Two removable covers close the top of an aircraft's body, and along the right edge of the opening they need something to rest on and be screwed to, so that rain runs off outside. Measured from the joint between the covers, the opening's edge must be backed from the nose frame, 150 mm ahead, to the next rail, 153.6 mm behind; bulkheads cross at 0 and 83.5 mm behind and can be notched, and M2.5 screws come through the covers 90 mm ahead and 17 mm behind, about 4 mm above the edge. Shell and covers are 1 mm thick and share one curved surface, which at the edge faces about 36° above the horizontal, but from 95 mm ahead of the joint turns up to about 48° at the nose frame; suction pulls each screw with up to 10 N. One is fitted per aircraft, 100 a year.

A strip under the seam does both jobs: bonded below the shell's edge, it stands up behind it as a ledge for the covers. It reaches 7 mm down under the shell for the glue and 5 mm up under the covers.

It follows a surface curved two ways, so I sinter it from PA12. A strip bent from sheet would not lie close everywhere. It is about 1.3 mm thick, because it is backed by the shell and the bulkheads and only the screws load it.

At 302.5 mm it is just shorter than the gap between its neighbours. At each screw a 6.6 mm boss grows inward, with a 3.5 mm hole for a heat-set M2.5 insert. The covers come off often, and threads cut in nylon would wear out.

The model, in CadQuery:

```python
"""Right forward sill.

x runs aft, y to the right and z up; the joint between the covers is at x = 385, and the opening's edge at z = 50.
"""

import math
import cadquery as cq

UPPER, LOWER = 1, -1
BOND = 0.1
DRAFT = 0.03
WALL, MID = 1.0, 4  # MID: height of the widest line
HULL = [  # x, half width, top, bottom, fullness
    (197, 60.5, 60.5, -60.5, 2), (235, 61, 63, -61, 2.5), (290, 61, 67, -62, 3), (770, 61, 67, -62, 3),
    (970, 60, 67, -53, 3), (1085, 53, 61, -46, 2.8), (1160, 43, 46, -38, 2.5), (1250, 26, 27, -26, 2)]
COVER_Z = 50
LUG_X, LUG_ANGLE = (295, 402, 558, 730), 45
SILL_X, SILL_LAP, SILL_DEPTH = (236, 538.5, 749.4), (7, 5), 2.4  # rails under the covers' edges; their lap under the shell and under the cover


def through(rows, s):
    """The row at s on smooth curves through rows, which run on straight beyond their ends."""
    last = len(rows) - 1
    rate = lambda i: [(b - a) / (rows[i + 1][0] - rows[i][0]) for a, b in zip(rows[i], rows[i + 1])]
    slope = lambda i: rate(min(i, last - 1)) if i in (0, last) else [2 * p * q / (p + q) if p * q > 0 else 0 for p, q in zip(rate(i - 1), rate(i))]
    if not rows[0][0] < s < rows[last][0]:
        end = 0 if s <= rows[0][0] else last
        return [v + p * (s - rows[end][0]) for v, p in zip(rows[end], slope(end))][1:]
    k = sum(r[0] <= s for r in rows) - 1
    h = rows[k + 1][0] - rows[k][0]
    t = (s - rows[k][0]) / h
    return [(1 + 2 * t) * (1 - t) ** 2 * a + t * (1 - t) ** 2 * h * p + t * t * (3 - 2 * t) * b + t * t * (t - 1) * h * q
            for a, b, p, q in zip(rows[k], rows[k + 1], slope(k), slope(k + 1))][1:]


def steps(a, b, count):
    return [a + (b - a) * k / count for k in range(count + 1)]


def polar(r, angle):
    return r * math.cos(math.radians(angle)), r * math.sin(math.radians(angle))


def loop(*runs):
    """A closed wire of splines, each through a list of points and starting where the last one ends."""
    return cq.Wire.assembleEdges([cq.Edge.makeSpline(run, parameters=list(range(len(run)))) for run in runs])


def peg(plane, d, z0, z1):
    return cq.Workplane(plane).workplane(offset=z0).circle(d / 2).extrude(z1 - z0)


def oval(half, high, n, angle, lean=0):
    """A point across and up on a superellipse whose sides lean in."""
    c, s = polar(1, angle)
    r = (abs(c) ** n + abs(s) ** n) ** (-1 / n)
    return (half - lean * abs(high * r * s)) * r * c, high * r * abs(s)


def hull_point(x, angle, depth=0):
    """On the body, or depth under its skin. The angle runs from the right side over the top."""
    here, on = through(HULL, x), through(HULL, x + 1)
    k = 1 if angle % 360 <= 180 else 2
    half = here[0] - depth * math.hypot(1, on[0] - here[0])
    high = here[k] - MID - depth * math.copysign(1, here[k]) * math.hypot(1, on[k] - here[k])
    y, z = oval(half, high, here[3], angle, DRAFT)
    return cq.Vector(x, y, MID + z)


def on_hull(x, angle):
    aft = hull_point(x + 0.5, angle) - hull_point(x - 0.5, angle)
    out = (hull_point(x, angle + 0.5) - hull_point(x, angle - 0.5)).cross(aft)
    return cq.Plane(origin=hull_point(x, angle), xDir=aft, normal=out)


def arch(x, side, depth):
    return [hull_point(x, side * a, depth) for a in steps(0, 180, 20)]


def stations(x0, x1):
    return steps(x0, x1, max(round((x1 - x0) / 12), 4))


def hull(depth, x0, x1):
    wires = [loop(arch(x, UPPER, depth), arch(x, LOWER, depth)[::-1]) for x in stations(x0, x1)]
    return cq.Workplane(obj=cq.Solid.makeLoft(wires))


def sill(x0, x1):
    """Bonded under the shell's edge; the covers lap over it, so rain runs off, and are screwed to it"""
    seats = [on_hull(x, LUG_ANGLE) for x in LUG_X if x0 < x < x1]
    part = (
        cq.Workplane(origin=(x0, 30, COVER_Z - SILL_LAP[0]))
        .box(x1 - x0, 40, sum(SILL_LAP), centered=False)
        .cut(hull(SILL_DEPTH, x0 - 6, x1 + 6))
    )
    for seat in seats:
        part = part.union(peg(seat, 6.6, -6, 0))
    part = part.intersect(hull(WALL + 2 * BOND, x0 - 4, x1 + 4))
    for seat in seats:
        part = part.cut(peg(seat, 3.5, -8, 0))
    return part


result = sill(*SILL_X[:2])
```
